Under this hatch lie a robotic mower's keys and main switch. It springs open when the stop button behind it is pressed. Origin: the hinge axis on the centre line, x rearward, z up.

- The deck below is at z = -17. Lugs on it, 42 and 63 mm to each side, reach out to 64.8 mm; 3 mm pins stand out of them to 70 mm.
- Opening angle 70°, ended by the lugs' front faces at x = -8.5.
- A spring leg pushes up at x = 25, y = -45; shut, its top is at z = 8.8. It can raise 150 g.
- The button begins at x = 137, but at x = 147 within 38 mm of the centre line. Its hook, 26 mm wide, has its underside at z = 21.5 and draws back about 3 mm when pressed.
- A 10 x 3 mm magnet at x = 122, y = 25 must come within 3 mm of the deck when shut.
- The cover's opening round it is at least 84 mm to each side.
- Outdoors; 15,000 a year.

I mould one crowned cap in ASA, for sunlight, with 2.4 mm walls. The crown has radii of 1,400 mm along and 450 mm across, so rain runs off. By estimate it weighs about 80 g with its magnet, within what the spring lifts.

The side walls thicken inward to 65.6 mm at the hinge, just outside the lugs, and 3.2 mm holes run on the pins. A notch in the front wall lets the hatch turn past the lugs, and its edge meets their front faces at 70°.

At the rear a tongue 24 mm wide reaches to x = 149.4 under the hook, with its top at z = 21.5. It goes only a little way under, so the hook's 3 mm of travel frees it. A hollow post 13 mm across hangs from the crown and holds the magnet 2 mm above the deck. Two thin ribs stiffen the crown, and a small pad comes down to meet the spring leg.

The part in CadQuery (millimetres):

```python
"""Hatch, drawn from the mower's origin: the hinge axis lies at x = 68, z = 263."""

import math
import cadquery as cq

DRAFT = 1
GLUE = 0.1
MAGNET = (10, 3)
POD, POD_HEM, POD_DRAFT, POD_WALL = ((54, 70, 10), (150, 76, 300), (235, 72, 40), (280, 46, 18)), 257, 4, 2.4
CROWN_X, CROWN_Z, CROWN_R = 230, 288, (1400, 450)  # highest point; radii along and across
SEAM, SEAM_GAP = ((205, 100), (205, 46, 4), (215, 38, 4)), 1.2
HINGE_X = 68
PIN_Z = 263
PIN = (3, 32)
PIN_PLAY = 0.2
KNUCKLE_Y = 65.6
HATCH_NOTCH = 268.5
CATCH_Z, CATCH_END, CATCH_HALF = 284.5, 217.4, 12
MAGNET_POST = 13
HATCH_MAGNET_AT = (190, 25, 248)  # the mower's motors run only while a sensor under the deck feels this magnet
HATCH_SPRING = dict(wire=1.1, r=3.75, turns=12, pitch=1.2, y=-59.9, up=10, down=35, leg=26)


def slope(degrees):
    return math.tan(math.radians(degrees))


def both(half):
    """A whole outline from the corners of its right half."""
    return [*half, *((x, -y, *rest) for x, y, *rest in reversed(half))]


def rect(x0, x1, y0, y1, r=0):
    return [(x0, y0, r), (x1, y0, r), (x1, y1, r), (x0, y1, r)]


def rounded(corners, z=0, grow=0):
    """The level outline through corners (x, y, radius), moved outward by grow."""
    points = [cq.Vector(c[0], c[1], z) for c in corners]
    hand = math.copysign(1, sum(a.cross(b).z for a, b in zip(points, points[1:] + points[:1])))
    turns = []
    for k, corner in enumerate(corners):
        a, b = (points[k] - points[k - 1]).normalized(), (points[(k + 1) % len(points)] - points[k]).normalized()
        at = points[k] + cq.Vector(a.y + b.y, -a.x - b.x, 0) * (hand * grow / (1 + a.dot(b)))
        angle = math.atan2(a.cross(b).z, a.dot(b))
        if len(corner) > 2 and corner[2] and abs(angle) > 1e-6:
            r = max(corner[2] + grow * hand * math.copysign(1, angle), 0.3)
            run = r * math.tan(abs(angle) / 2)
            turns.append((at - a * run, at + (b - a).normalized() * (r / math.cos(angle / 2) - r), at + b * run))
        else:
            turns.append((at,))
    edges = []
    for turn, after in zip(turns, turns[1:] + turns[:1]):
        if len(turn) > 1:
            edges.append(cq.Edge.makeThreePointArc(*turn))
        edges.append(cq.Edge.makeLine(turn[-1], after[0]))
    return cq.Wire.assembleEdges(edges)


def block(corners, z0, z1, draft=DRAFT, grow=0):
    """Full size at z0, and narrower by the draft at z1."""
    return cq.Solid.makeLoft(
        [rounded(corners, z0, grow), rounded(corners, z1, grow - abs(z1 - z0) * slope(draft))], True
    )


def peg(d, z0, z1, draft=0):
    """A round boss or hole on the z axis: d across at z0, and narrower by the draft at z1."""
    high, base = z1 - z0, cq.Vector(0, 0, z0)
    if draft:
        return cq.Solid.makeCone(d / 2, d / 2 - high * slope(draft), high, base)
    return cq.Solid.makeCylinder(d / 2, high, base)


def rib(a, b, edge, root, thick):
    """A rib from a to b in plan that thickens from its free edge to its root."""
    way = cq.Vector(*b) - cq.Vector(*a)
    solid = block(rect(0, way.Length, -thick / 2, thick / 2), edge, root, -0.6)
    return solid.moved(cq.Location((*a, 0), (0, 0, 1), math.degrees(math.atan2(way.y, way.x))))


def pod(inside):
    """Hatch and stop button as one crowned cap, or the hollow under them."""
    along, across = CROWN_R[0] - inside, CROWN_R[1] - inside
    edge = along - across + math.sqrt(across**2 - 90**2)
    lean = math.radians(9)
    axle = cq.Plane(
        origin=(CROWN_X, 0, CROWN_Z - CROWN_R[0]), xDir=(0, 1, 0), normal=(math.cos(lean), 0, math.sin(lean))
    )
    return (
        cq.Workplane(axle)
        .moveTo(-90, edge)
        .bezier([(0, 2 * along - edge), (90, edge)], includeCurrent=True)
        .lineTo(90, edge - 60)
        .lineTo(-90, edge - 60)
        .close()
        .revolve(13, (0, 0, 0), (1, 0, 0))
        .intersect(block(both(POD), POD_HEM - inside, CROWN_Z + 5, POD_DRAFT, inside * (slope(POD_DRAFT) - 1)))
        .faces(">Z")
        .edges()
        .fillet(5 - inside)
    )


def seam(gap):
    """All that lies behind the seam between hatch and button; the seam leans forward."""
    return block(both([(300, 100), *SEAM]), CROWN_Z + 2, POD_HEM - 2, 3, gap + 2 * slope(3))


def knuckles(x):
    return [rib((x, s * KNUCKLE_Y), (x, s * 80), POD_HEM, CROWN_Z, 7.5) for s in (-1, 1)]


def pin_hole(x, d):
    return cq.Workplane("XZ", origin=(x, 0, PIN_Z)).circle(d / 2).extrude(90, both=True)


def spring_pad_z():
    s = HATCH_SPRING
    return PIN_Z + s["r"] * math.cos(math.radians(s["up"])) + s["leg"] * math.sin(math.radians(s["up"])) + s["wire"] / 2


def hatch_notch():
    return block(rect(POD[0][0] - 4, HINGE_X - 6, -KNUCKLE_Y, KNUCKLE_Y), POD_HEM - 1, HATCH_NOTCH, 3, 0.4)


def magnet_post(foot, top):
    """A hollow post that hangs from the crown, with a magnet's seat in its end."""
    return (
        cq.Workplane(obj=peg(MAGNET_POST, foot, top, -0.8))
        .cut(peg(MAGNET[0] + GLUE, foot, foot + MAGNET[1]))
        .cut(peg(MAGNET[0] - 0.6, foot, top - 1.5, 0.8))
    )


def hatch_body():
    end = SEAM[-1][0]

    room = pod(POD_WALL)
    for knuckle in knuckles(HINGE_X):
        room = room.cut(knuckle)
    x, y = HINGE_X + 25, HATCH_SPRING["y"] + hatch_spring_long()
    room = room.cut(block(rect(x - 2.2, x + 2.2, y - 4, y + 4), spring_pad_z(), CROWN_Z, -DRAFT))
    for y in (-25, 25):
        room = room.cut(
            rib((HINGE_X + 45, y), (HATCH_MAGNET_AT[0] - MAGNET_POST / 2 + 0.5, y), CROWN_Z - 10, CROWN_Z, 1.4)
        )
    room = room.cut(block(rect(end - 3, end + 4, -CATCH_HALF, CATCH_HALF), CATCH_Z - 2.4, CROWN_Z, 0))

    tongue = [
        (end - 3, CATCH_Z - 2.4),
        (CATCH_END - 1.8, CATCH_Z - 2.4),
        (CATCH_END, CATCH_Z - 0.6),
        (CATCH_END, CATCH_Z),
        (end - 3, CATCH_Z),
    ]
    return (
        pod(0)
        .cut(room)
        .cut(seam(SEAM_GAP / 2))
        .cut(hatch_notch())
        .union(cq.Workplane("XZ").polyline(tongue).close().extrude(CATCH_HALF, both=True))
        .union(magnet_post(HATCH_MAGNET_AT[2], CROWN_Z - 2.5).translate((*HATCH_MAGNET_AT[:2], 0)))
    )


def hatch_spring_long():
    s = HATCH_SPRING
    return s["pitch"] * (s["turns"] + (180 - s["up"] - s["down"]) / 360)


result = hatch_body().cut(pin_hole(HINGE_X, PIN[0] + PIN_PLAY))
```
